Please design the piston for a double-acting air cylinder with a 32 mm bore, 10 bar, 4,000 a year.

It carries three stock rings: a double-acting seal 32 x 24 x 3 mm, a split wear ring 32 x 29 x 4 mm and a split magnet 31 x 26 x 3 mm, which trips switches outside the cylinder. The metal itself must not touch the bore.

Taking its front face as datum, the rod's 12 mm shoulder bears there. Behind the shoulder come an 8.46 mm seat, 5 mm long, with an O-ring in it, and an M8 thread that ends 15.5 mm back. An M8 nut, 13 mm across flats and 6.8 mm high, holds the piston.

It stops against flat rings, 21 to 28 mm in diameter, at both ends, with blows of 2.6 kN. These rings stand 66.5 mm apart and the stroke must be at least 50 mm. Inside each ring the end of a cap lies 1.2 mm below the ring's face.

The stops leave 16.5 mm for the piston. Its three grooves take 4.2 + 3.25 + 3.1 mm and the lands between and beside them 5.45 mm: 16 mm in all, which leaves 50.5 mm of travel.

It is turned from 6061-T6 bar, light and quick to cut, with outside, grooves and bore in one chucking so that they run true. The body is 31.5 mm, 0.25 mm clear of the bore all round, and the wear ring does the guiding.

The nut would pass through the rear ring and must not strike the cap inside it, so it sinks into a recess 19 mm wide and 8 mm deep, with room for its socket. This leaves 2.5 mm of wall inside the seal groove and an 8 mm web on the rod. The web's 8.5 H7 bore has a 30 degree lead-in at the front for the O-ring.

At 7 N m the nut presses the web against the rod's shoulder with about 110 MPa, which the alloy stands.

CAD program (build123d, mm):

```python
"""Piston: z runs forward from its rear face; the front face, where the rod's shoulder bears, is at z = 16."""

import math
from build123d import *

BORE = 32
EDGE = 0.3  # broken edges and lead-ins
LEAD_ANGLE = 30  # lead-ins that a seal passes
PISTON_L, PISTON_D = 16, 31.5
PISTON_REAR_LAND, PISTON_LAND = 1.4, 1.2  # behind and between the grooves
WEAR_GROOVE, PISTON_SEAL_GROOVE, MAGNET_GROOVE = (29, 4.2), (24, 3.25), (26, 3.1)  # root, width
NUT_ROOM, NUT_ROOM_DEPTH = 19, 8  # for the piston nut and its socket
PISTON_BORE, PISTON_LEAD = 8.5, 0.6  # H7, and its lead-in for the rod's O-ring
WEAR_AT = PISTON_REAR_LAND + WEAR_GROOVE[1] / 2
PISTON_SEAL_AT = WEAR_AT + (WEAR_GROOVE[1] + PISTON_SEAL_GROOVE[1]) / 2 + PISTON_LAND
MAGNET_AT = PISTON_SEAL_AT + (PISTON_SEAL_GROOVE[1] + MAGNET_GROOVE[1]) / 2 + PISTON_LAND
PISTON_GROOVES = {"wear ring": (*WEAR_GROOVE, WEAR_AT), "seal": (*PISTON_SEAL_GROOVE, PISTON_SEAL_AT), "magnet": (*MAGNET_GROOVE, MAGNET_AT)}
UP = (Align.CENTER, Align.CENTER, Align.MIN)


def lead_of(length):
    """Radial size of a seal's lead-in."""
    return length * math.tan(math.radians(LEAD_ANGLE))


def flanks(width, middle):
    """The two sides of a groove."""
    return middle - width / 2, middle + width / 2


def section(*points):
    """Half section of a round shape about z, from (diameter, z) points."""
    with BuildSketch(Plane.XZ) as half:
        with BuildLine():
            Polyline(*[(d / 2, z) for d, z in points], close=True)
        make_face()
    return half.sketch


def groove(root, width, middle):
    """Half section of an outside groove about z, in a piece that fits the bore."""
    low, high = flanks(width, middle)
    return section((root, low), (BORE, low), (BORE, high), (root, high))


def cutter(*points):
    """A round hole into -z, from (diameter, depth) points."""
    outline = [(0, 0), *[(d, -depth) for d, depth in points]]
    last_d, floor = outline[-1]
    if last_d:
        outline.append((0, floor))
    with BuildPart() as hole:
        revolve(section(*outline), Axis.Z)
    return hole.part


def recess(d, depth, chamfer=EDGE):
    return cutter((d + 2 * chamfer, 0), (d, chamfer), (d, depth))


def on_face(normal, points):
    return [Plane(origin=point, z_dir=normal) for point in points]


with BuildPart() as piston:
    Cylinder(PISTON_D / 2, PISTON_L, align=UP)
    chamfer(piston.edges().filter_by(GeomType.CIRCLE), EDGE)
    for sizes in PISTON_GROOVES.values():
        revolve(groove(*sizes), Axis.Z, mode=Mode.SUBTRACT)
    with Locations((0, 0, PISTON_L)):
        add(cutter((PISTON_BORE + 2 * lead_of(PISTON_LEAD), 0), (PISTON_BORE, PISTON_LEAD), (PISTON_BORE, PISTON_L)), mode=Mode.SUBTRACT)
    with Locations(*on_face((0, 0, -1), [(0, 0, 0)])):
        add(recess(NUT_ROOM, NUT_ROOM_DEPTH), mode=Mode.SUBTRACT)

result = piston.part
```
